- Two of these, one above the other, close the back of a massage chair and keep fingers off a moving carriage.
- The frame is curved. Datum: its centre of curvature and, for each cover, the middle of its 42° of arc.
- Steel hoops cross the frame at -12° and +12°. Their outer faces lie at 944 mm radius and have M4 threads 130 mm to each side of the middle.
- On both sides a 30 x 40 mm tube leaves the frame at +4°, centred at 885 mm radius, its 40 mm side along the arc.
- The hoops are 372 mm wide over their sides, and cables run beside them; the cover must reach past both to 872 mm radius.
- Motors inside give off heat.
- 3,000 a year.

Because the frame has one radius and its side tubes leave at the same place in both halves, one mould can make both covers. That doubles its output to 3,000 a year and halves its cost per piece.

The cover is a curved trough of ABS with a 3 mm wall, 3.3 mm at the sides, and is 476 mm wide. Its back rests on the hoops with 0.15 mm of clearance, and four M4 screws hold it there. The sides reach forward to 872 mm radius and lean inward by 8 mm toward the back, which frees them from the mould. The back corners have a 42 mm radius, for looks and stiffness.

A notch in each side, open at the front edge, passes the tube with 3.45 mm to spare along the arc at the tube's back, and 7.7 mm at the cover's front edge. The cover therefore goes on straight from behind, after the frame is welded.

Nine slots let warm air out. They are 70 mm long but only 5 mm wide, too narrow for a finger. Each end stops 0.02° short of its 42°, which leaves a joint of 0.7 mm between the covers.

The model, in CadQuery:

```python
"""Back cover."""

import math
import cadquery as cq

BOTH = (-1, 1)
WALL = 3  # moulded covers


def polar(radius, angle, centre=(0, 0)):
    return centre[0] + radius * math.cos(math.radians(angle)), centre[1] + radius * math.sin(math.radians(angle))


TRACK_RADIUS = 850
RAIL = (40, 18, 2)
SPINE = 30
SPINE_RADIUS = TRACK_RADIUS + RAIL[0] / 2 + SPINE / 2
COVER_SWEEP = 42
COVER_NOTCH = 4
HOOP_OFFSET = 12
HOOP_RADIUS, HOOP_SCREW_Y = 944, 130
COVER_INNER, COVER_RADIUS, COVER_HALF, COVER_CORNER = SPINE_RADIUS - 13, HOOP_RADIUS + 0.15 + WALL, 238, 42
COVER_SCREWS = [(a * HOOP_OFFSET, s * HOOP_SCREW_Y) for a in BOTH for s in BOTH]  # angle, distance across from the middle


def cover_section(inset=0.0):
    """All that lies inside a back cover, as (radius, distance across from the middle)."""
    back, half = COVER_RADIUS - inset, COVER_HALF - inset
    inner = COVER_INNER - inset
    return (
        cq.Sketch()
        .polygon([(inner, -half), (back, 8 - half), (back, half - 8), (inner, half), (inner, -half)])
        .vertices(">X")
        .fillet(COVER_CORNER - inset)
    )


def cover_body(inset=0.0):
    """The section swept along the arc."""
    return (
        cq.Workplane("XZ")
        .placeSketch(cover_section(inset))
        .revolve(COVER_SWEEP - 0.04, (0, 0, 0), (0, 1, 0))
        .rotate((0, 0, 0), (0, 0, 1), 0.02 - COVER_SWEEP / 2)
    )


def cover_notch():
    """Passes the frame's side tubes."""
    return (
        cq.Workplane("XY")
        .polyline([(COVER_INNER - 9, -29), (SPINE_RADIUS + 18, -23), (SPINE_RADIUS + 18, 23), (COVER_INNER - 9, 29)])
        .close()
        .extrude(COVER_HALF + 1, both=True)
        .rotate((0, 0, 0), (0, 0, 1), COVER_NOTCH)
    )


def make_back_cover():
    """About the frame's centre of curvature: x runs out through the middle of the arc, y up the arc and z across the cover."""
    part = cover_body().cut(cover_body(WALL)).cut(cover_notch())
    for a, y in COVER_SCREWS:
        x, z = polar(COVER_RADIUS - WALL / 2, a)
        part = part.cut(cq.Workplane("YZ", origin=(x - 9, z, y)).circle(5.4 / 2).extrude(18))
    vents = (
        cq.Workplane("YZ", origin=(COVER_RADIUS, 0, 0))
        .pushPoints([(u, v) for u in (-60, -44, -28) for v in (-90, 0, 90)])
        .rect(5, 70)
        .extrude(30 / 2, both=True)
    )
    return part.cut(vents)


result = make_back_cover()
```
